Design the guard round the blade of a hand blender's foot. It turns the thrown food back, keeps the blade off the pan and carries the user's pull to the tube. Datum: the plane of its open rim; depths run toward the handle.

- Tube: end turned to 17.5 mm, with an 18 mm shoulder at 43 mm depth where the guard stops. Permanent, tight joint; 100 N of pull.
- Blade: sweeps a circle of 39.9 mm between depths of 6 and 13 mm; keep 5 mm from it at the side.
- Closing disc: 44 mm across, its edge at 28 mm depth. A soft ring needs a smooth corner there, about 1 mm beside the disc and 3 mm under it.
- Must enter a 75 mm beaker, let food out at the pan, and not suck down.
- Boiling, salty and acid food.
- 200,000 a year.

At this volume a cup drawn from one blank is the natural answer: 304 sheet, 0.8 mm, with no seam of its own. The wall opens all the way from neck to rim, so the punch can leave.

The rim is 66 mm across, which leaves 4.5 mm all round in the beaker, and the wall passes the blade at about 7.5 mm. Four rounded notches in the rim, 25 mm wide at the edge and 6.4 mm deep, let food out sideways and should break any suction.

Lower down, the wall turns in at a corner 45.5 mm across the outside. Its radius is 3.2 mm outside and 2.4 mm inside, smooth enough for the soft ring. A sloping floor leads to the neck. The neck is ironed to a 17.6 mm bore, 0.1 mm over the tube's end, so it slides on and seats squarely before it is laser welded.

The model, in FreeCAD:

```python
"""Bell."""

import FreeCAD as App
import Part
from FreeCAD import Vector
from math import copysign, radians, sin, tan

DRAFT = 1
BELL_T, RIM_D = 0.8, 66
FLARE_D, FLARE_DEPTH, FLARE_R = 59, 6, 20
BELLY_D, BELLY_DEPTH, BELLY_R = 54.5, 19, 50
LEDGE_D, LEDGE_DEPTH, LEDGE_R = 45.5, 31, 3.2  # corner that seats the gasket
FLOOR_SLOPE, NECK_R, BELL_DEPTH = 20, 2.4, 43
NECK_BORE = 17.6
NOTCHES, NOTCH_W, NOTCH_FLANK, NOTCH_R, NOTCH_CORNER = 4, 21.5, 39, 8, 5


def rise(run, angle=DRAFT):
    return run * tan(radians(angle))


NECK_D = NECK_BORE + 2 * BELL_T
BELL_LINE = [(NECK_D / 2, -BELL_DEPTH), (NECK_D / 2, -LEDGE_DEPTH - rise((LEDGE_D - NECK_D) / 2, FLOOR_SLOPE)),
             (LEDGE_D / 2, -LEDGE_DEPTH), (BELLY_D / 2, -BELLY_DEPTH), (FLARE_D / 2, -FLARE_DEPTH), (RIM_D / 2, 0)]
BELL_RADII = [NECK_R, LEDGE_R, BELLY_R, FLARE_R]


def rounded_profile(corners, radii):
    """Closed outline on XZ with a radius at each corner (0 = sharp); the first corner is sharp."""
    points = [Vector(x, 0, z) for x, z in corners]
    edges = []
    last = points[0]
    for i in range(1, len(points)):
        p, r = points[i], radii[i]
        if r == 0:
            edges.append(Part.LineSegment(last, p).toShape())
            last = p
            continue
        u = (points[i - 1] - p).normalize()
        v = (points[(i + 1) % len(points)] - p).normalize()
        half = u.getAngle(v) / 2
        start, end = p + u * (r / tan(half)), p + v * (r / tan(half))
        middle = p + (u + v).normalize() * (r / sin(half) - r)
        edges.append(Part.LineSegment(last, start).toShape())
        edges.append(Part.Arc(start, middle, end).toShape())
        last = end
    edges.append(Part.LineSegment(last, points[0]).toShape())
    return Part.Face(Part.Wire(edges))


def drawn_section(corners, radii, thickness):
    """Wall of even thickness to the left of the line."""
    points = [Vector(x, 0, z) for x, z in corners]
    normals = []
    for a, b in zip(points, points[1:]):
        d = (b - a).normalize()
        normals.append(Vector(-d.z, 0, d.x))
    inner = []
    for p, m, n in zip(points, normals[:1] + normals, normals + normals[-1:]):
        q = p + (m + n) * (thickness / (1 + m.dot(n)))
        inner.append((q.x, q.z))
    inner_radii = [r + copysign(thickness, m.cross(n).y) for r, m, n in zip(radii, normals, normals[1:])]
    return rounded_profile(corners + inner[::-1], [0, *radii, 0, 0, *inner_radii[::-1], 0])


bell = drawn_section(BELL_LINE, BELL_RADII, BELL_T).revolve(Vector(0, 0, 0), Vector(0, 0, 1), 360)

# The rim is trimmed level, with rounded notches that let the food out
trim = rounded_profile(
    [(-RIM_D, 0), (-NOTCH_W / 2, 0), (0, -rise(NOTCH_W / 2, NOTCH_FLANK)), (NOTCH_W / 2, 0), (RIM_D, 0),
     (RIM_D, NOTCH_W), (-RIM_D, NOTCH_W)],
    [0, NOTCH_CORNER, NOTCH_R, NOTCH_CORNER, 0, 0, 0],
).extrude(Vector(0, -RIM_D, 0))
for k in range(NOTCHES):
    bell = bell.cut(trim.rotated(Vector(0, 0, 0), Vector(0, 0, 1), k * 360 / NOTCHES))

result = bell.removeSplitter()
Part.show(result)
```
